A steel pot, 264 mm in outside diameter with a 2 mm wall, is carried by two plastic side handles, and each handle needs a bracket that joins it to the wall; that makes 4,000 a year. Measured from the pot's axis and from the plane on which the handle rests, the handle has two M5 bosses, 11.5 mm across, 163 mm out and 10 mm either side of the middle, screwed from below; inside it there is room 29 mm to either side and 174 mm out, and its roof lies 13.5 mm above the plane and may be touched. A hand lifts with 90 N at 195 mm from the axis, while the wall reaches 140 °C.

The hand's load bends the joint at the wall with 90 N × 63 mm = 5.7 N·m. A flat strip of 2 mm sheet, 48 mm wide, would see 177 MPa there. Folding its sides up makes a channel 15.5 mm high, and the stress falls to about 23 MPa with the same sheet.

It is laser cut from 304 and folded twice, with an inside radius of 2 mm, one thickness. The sides rise as far as the handle's roof. The inner end is cut to the pot's radius of 132 mm, so the web meets the wall closely for welding; the sides end straight and leave under 1 mm for the weld to fill.

Two 5.5 mm holes take the M5 screws. They stay 7 mm clear of the bends, so folding does not pull them oval. The bracket stops at 172 mm, inside the handle, away from the fingers.

The part in FreeCAD (millimetres):

```python
"""Pot bracket. The pot's axis is x = y = 0; the handle rests on the web's upper face, at z = -27.5."""

from math import sqrt

import FreeCAD as App
import Part
from FreeCAD import Vector

WALL = 3
POT_R = 132
GRIP_Z = -11
SHEET = 2
GUARD_X = 175
POT_BRACKET = dict(half=24, web=-29.5, tip=GRIP_Z - WALL, arc=POT_R, end=GUARD_X - 3, screws=[(163, -10), (163, 10)])


def slab(x0, x1, y0, y1, z0, z1):
    return Part.makeBox(x1 - x0, y1 - y0, z1 - z0, Vector(x0, y0, z0))


def round_bottom(box, radius):
    """Round the two lower edges that run along x."""
    b = box.BoundBox
    edges = [e for e in box.Edges
             if abs(e.CenterOfMass.z - b.ZMin) < 0.01 and abs(abs(e.CenterOfMass.y) - b.YMax) < 0.01]
    return box.makeFillet(radius, edges)


def channel(half, web, tip, arc, end, screws):
    """A U of sheet whose end follows the vessel; the outside of its web lies at the height web."""
    start = sqrt(arc**2 - (half - 2 * SHEET) ** 2)
    outer = round_bottom(slab(start, end, -half, half, web, tip), 2 * SHEET)
    width = half - SHEET
    inner = round_bottom(slab(start - 1, end + 1, -width, width, web + SHEET, tip + 1), SHEET)
    p = outer.cut(inner)

    # the seam of the vessel is turned away from the bracket
    vessel = Part.makeCylinder(arc, 100, Vector(0, 0, -50)).rotated(Vector(0, 0, 0), Vector(0, 0, 1), 180)
    p = p.cut(vessel)
    for x, y in screws:
        p = p.cut(Part.makeCylinder(2.75, 100, Vector(x, y, -50)))
    return p.removeSplitter()


result = channel(**POT_BRACKET)
Part.show(result)
```
